This is the load floor of a tracked carrier, 40 a year. Datum: middle of its top face; y runs lengthwise, with the front at -y.

- Load 2,000 N, spread. Cross-bearers stand 390 mm apart; the hull below is 444 x 1,050 mm.
- End frames: M8 bolts at x = ±123 and ±306, y = ±560; frames are 770 mm wide.
- Gate hinges on both sides: M5 rivet nuts, 7 mm outside, at y = ±334 and ±370, 18 mm down.
- Front lamps at x = ±300, 56 mm down: M4 at ±30, 15 mm plug.
- M12 gate switches at x = ±368, y = 470.
- Shield the air vents in the hull's ends, 60 mm down, from rain.
- At most 780 mm wide, for the swing arms. Tracks run below: stay within 100 mm of the top for |y| < 325, and within 150 beyond.
- Hands touch its edges. Low mass.

A folded tray gives floor, side faces and rain shield in one piece. It is 2.66 mm 5052-H32, laser-cut, bent on a brake and welded at the corners.

Spread over 770 x 1,150 mm, the load is 2.26 kPa. Between bearers a strip sees 2.26 x 0.39² / 8 = 0.043 kNm per metre, or 36 MPa in this gauge. The 163 mm overhang beside the hull sees less.

The ends drop 85 mm and then fold inward for another 62 mm, down to 132 mm below the top. That stiffens the edge and covers the vents. The front end has no hole between the lamps: even a 16 mm one at x = 0, 56 mm down, would lie straight before the front vent and let rain through. The sides are 60 mm deep in the middle, to leave the track room to rise, and deepen from y = 325 to 447 to meet the ends.

At 770 mm the width matches the end frames and leaves 5 mm a side to the limit. Exposed cut edges are broken by 0.4 mm.

The model, in build123d:

```python
"""Deck."""

import math
from build123d import *

SHEET, SHEET_R = 2.66, 3  # thickness and inside bend radius
EDGE_BREAK = 0.4  # on the cut edges that a hand meets
CLEAR = {4: 4.5, 5: 5.5, 6: 6.6, 8: 9, 10: 11, 12: 13.5}  # clearance holes
DECK_W, DECK_L, DECK_Z = 770, 1150, 515
FASCIA_H, LIP_L, LIP_ANGLE = 85, 62, 40
SKIRT_H, SKIRT_FLAT, SKIRT_DEEP = 60, 325, 447  # side fascia: depth, and where it starts and ends deepening
LAMP_X, LAMP_Z, LAMP_SCREW, FASCIA_HOLE = 300, 459, 30, 16
GATE_SWITCH = (368, 470)
RAIL = 30
FRAME_BOLTS_X = (-306, -123, 123, 306)
FRAME_Y = (DECK_L - RAIL) / 2
HINGE_Y = 352
HINGE_SCREW = 18
HINGE_NUT = (5, 7, 12)
DOWN = (Align.CENTER, Align.CENTER, Align.MAX)


def polar(radius, angle):
    return radius * math.cos(math.radians(angle)), radius * math.sin(math.radians(angle))


def outline(corners, plane=Plane.XY):
    """A sketch through corners (u, v) or (u, v, fillet radius)."""
    with BuildSketch(plane) as sketch:
        Polygon(*[c[:2] for c in corners], align=None)
        for u, v, *radius in corners:
            if radius:
                fillet(sketch.vertices().sort_by_distance((u, v, 0))[0], radius[0])
    return sketch.sketch


def both_ways(half):
    """The corners of an outline that is symmetric about u = 0, from those of one half."""
    return half + [(-c[0], *c[1:]) for c in reversed(half)]


def folded(line, plane, t=SHEET, r=SHEET_R):
    """The section of a bent sheet that lies to the left of line."""
    ways = [(Vector(b) - Vector(a)).normalized() for a, b in zip(line, line[1:])]
    near, far = [], []
    for point, a, b in zip(line, ways[:1] + ways, ways + ways[-1:]):
        across = Vector(point) + Vector(-a.Y - b.Y, a.X + b.X) * (t / (1 + a.dot(b)))
        radii = [] if a is b else [r + t, r] if a.cross(b).Z > 0 else [r, r + t]
        near.append((*point, *radii[:1]))
        far.append((across.X, across.Y, *radii[1:]))
    return outline(near + far[::-1], plane)


GATE_SWITCHES = [(side * GATE_SWITCH[0], GATE_SWITCH[1]) for side in (-1, 1)]


def deck_blank():
    """The deck as it leaves the brake."""
    l, w, bend, gap = DECK_L / 2, DECK_W / 2, SHEET_R + SHEET, 0.5
    lip_in, lip_down = polar(LIP_L, 90 - LIP_ANGLE)
    inset, knee = SHEET + gap, math.tan(math.radians(LIP_ANGLE / 2))
    deep = FASCIA_H + lip_down - 2
    with BuildPart() as deck:
        half = [(l - lip_in, -FASCIA_H - lip_down), (l, -FASCIA_H), (l, 0)]
        extrude(folded(both_ways(half), Plane.YZ), w, both=True)
        with Locations((-w, 0), (w, 0)):
            Box(2 * bend, DECK_L, bend + 1, align=DOWN, mode=Mode.SUBTRACT)
        extrude(folded(both_ways([(w, -bend - 1), (w, 0)]), Plane.XZ), l - bend, both=True)
        skirt = both_ways([(l - inset, -bend - 1), (l - inset, inset * knee - FASCIA_H, SHEET_R),
                           (l - inset - (deep - FASCIA_H + inset * knee) * lip_in / lip_down, -deep),
                           (SKIRT_DEEP, -deep, 10), (SKIRT_FLAT, -SKIRT_H, 10)])
        for x in (-w, w - SHEET):
            extrude(outline(skirt, Plane.YZ.offset(x)), SHEET, dir=(1, 0, 0))
        with BuildSketch(Plane.YZ):
            with Locations(*[(y + dy, -HINGE_SCREW) for y in (-HINGE_Y, HINGE_Y) for dy in (-HINGE_SCREW, HINGE_SCREW)]):
                Circle(HINGE_NUT[1] / 2)
        extrude(amount=w, both=True, mode=Mode.SUBTRACT)
        with BuildSketch(Plane.XZ.shift_origin((0, 0, LAMP_Z - DECK_Z))):
            with GridLocations(2 * LAMP_X, 0, 2, 1):
                Circle(FASCIA_HOLE / 2)  # passes the lamp's plug
                with GridLocations(2 * LAMP_SCREW, 0, 2, 1):
                    Circle(CLEAR[4] / 2)
        extrude(amount=l, mode=Mode.SUBTRACT)
        for x in FRAME_BOLTS_X:
            with Locations((x, -FRAME_Y), (x, FRAME_Y)):
                Hole(CLEAR[8] / 2, SHEET)
        with Locations(*GATE_SWITCHES):
            Hole(CLEAR[12] / 2, SHEET)
    return deck.part


def cut_edges(sheet, radius):
    """The edges round that skin of a bent sheet whose bends have this radius."""
    bends = [face for face in sheet.faces().filter_by(GeomType.CYLINDER) if math.isclose(face.radius, radius)]
    folds = [edge for face in bends for edge in face.edges().filter_by(GeomType.LINE) if edge.length > 2 * SHEET]
    skin = [face for face in sheet.faces() if any(edge in folds for edge in face.edges())]
    return [edge for face in skin for edge in face.outer_wire().edges() if edge not in folds]


bend, seam = SHEET_R + SHEET, DECK_L / 2 - polar(LIP_L, 90 - LIP_ANGLE)[0]
with BuildPart() as deck:
    add(deck_blank())
    outside = [edge for edge in cut_edges(deck.part, bend) if edge.length > SHEET / 2 and edge.center().Z < -bend]
    inside = [edge for edge in cut_edges(deck.part, SHEET_R) if abs(edge.center().Y) < seam]
    chamfer(outside + inside, EDGE_BREAK)

result = deck.part
```
